- The part a child's finger pushes to work a slide switch on a toy's controller. The same cap serves two switches.
- Datum: the top face of the switch body, centred on its lever.
- Lever: 2.0 mm along the travel, 1.5 across, 2.0 high.
- Travel: 4 mm in all on one switch, 2 mm on the other.
- Slots in the shell above: 8.6 × 4.2 mm and 6.6 × 4.2 mm. The skin's outer face is about 2.8 and 3.4 mm above the datum, its underside about 1.7 and 2.2 mm at one long side of the slot, and 1.3 and 1.9 mm at the other.
- The switch needs about 2 N to move.
- It must not come out, even if a child picks at it.
- 200,000 a year.

A picked-at cap is a small loose part, so a press fit on the lever is not enough. A tongue reaches sideways from each long side of the foot, 1 mm under the shell beyond the slot's edge. The cap goes onto its lever before the shell closes, and then cannot be pulled straight out. A single tongue would stop that pull but act as a hinge. Under the higher skin the cap can rise 1.1 mm, and a nail under the side without a tongue would then tip it out, with only the top 0.9 mm of the lever to stop it. With two, the shell holds down both sides.

The tongue toward the higher skin is 1.1 mm thick. The other is 0.8 mm thick, since the skin is lower there, and clears it by about 0.3 mm. The cap must go on that way round: the thicker tongue would all but rub on the lower skin. The switches stand 6.7 mm apart, so the tongues of the two caps pass each other with 0.5 mm to spare.

The body is 4.2 × 3.6 mm. That leaves 0.2 mm at each end of the travel and 0.3 mm at each side of the slot. The foot clears the switch body by 0.02 mm. Its pocket is 0.04 mm smaller than the lever both ways, so there is no slack when the direction changes.

Three ridges across the top give the finger a hold, the middle one 0.5 mm higher than the others. ABS is moulded from the foot upward, with 1° of draft on the sides, so the tongues and pocket need no slide.

The part in build123d (millimetres):

```python
"""Switch cap. z = 0 lies 25.3 mm below the datum, the top of the switch body; x runs along the travel, and the thicker tongue points to -y, where the skin's underside is higher."""

from build123d import *

DRAFT = 1  # degrees, on moulded walls
PRESS = 0.04
SWITCH_H = 4.5
SWITCH_LEVER = (2, 1.5)
CAP_SIZE = (4.2, 3.6)
CAP_FOOT = 25.32
CAP_TOP = 29.2
PAD_LEVER = 2
CAP_TONGUE = (1.3, 1.1, 0.8)  # reach of the two tongues that keep a cap under the shell, and their thickness under the higher and the lower skin
PAD_BOARD_Z, PAD_BOARD_THICK = 19.2, 1.6
PAD_BOARD_TOP = PAD_BOARD_Z + PAD_BOARD_THICK


def outline(points, radius=0):
    with BuildSketch() as sketch:
        Polygon(*points, align=None)
        if radius:
            fillet(sketch.vertices(), radius)
    return sketch.sketch.face()


def box_outline(x0, x1, y0, y1, radius=0):
    return outline([(x0, y0), (x1, y0), (x1, y1), (x0, y1)], radius)


def prism(face, z0, z1, draft=0):
    """The face, drawn at z0, run up or down to z1; with draft it narrows toward z1."""
    solid = Solid.extrude(Pos(0, 0, z0) * face, (0, 0, z1 - z0))
    if draft:
        sides = [f for f in solid.faces() if f.bounding_box().size.Z > abs(z1 - z0) / 2]
        solid = solid.draft(sides, Plane((0, 0, z0), z_dir=(0, 0, z1 - z0)), draft)
    return solid


def block(x0, x1, y0, y1, z0, z1, draft=0, radius=0):
    return prism(box_outline(*sorted((x0, x1)), *sorted((y0, y1)), radius), z0, z1, draft)


(long, wide), (lever_x, lever_y) = CAP_SIZE, SWITCH_LEVER
with BuildPart() as cap:
    add(block(-long / 2, long / 2, -wide / 2, wide / 2, CAP_FOOT, CAP_TOP - 0.5, DRAFT, 0.4))
    add(block(0.5 - long / 2, long / 2 - 0.5, -wide / 2 - CAP_TONGUE[0], 0, CAP_FOOT, CAP_FOOT + CAP_TONGUE[1], radius=0.5))
    add(block(0.5 - long / 2, long / 2 - 0.5, 0, wide / 2 + CAP_TONGUE[0], CAP_FOOT, CAP_FOOT + CAP_TONGUE[2], radius=0.5))
    add([block(x - 0.45, x + 0.45, 0.4 - wide / 2, wide / 2 - 0.4, CAP_TOP - 0.5, CAP_TOP) for x in (-1.2, 1.2)] + [block(-0.45, 0.45, 0.4 - wide / 2, wide / 2 - 0.4, CAP_TOP - 0.5, CAP_TOP + 0.5)])
    add(block((PRESS - lever_x) / 2, (lever_x - PRESS) / 2, (PRESS - lever_y) / 2, (lever_y - PRESS) / 2, CAP_FOOT, PAD_BOARD_TOP + SWITCH_H + PAD_LEVER + 0.2), mode=Mode.SUBTRACT)

result = cap.part
```
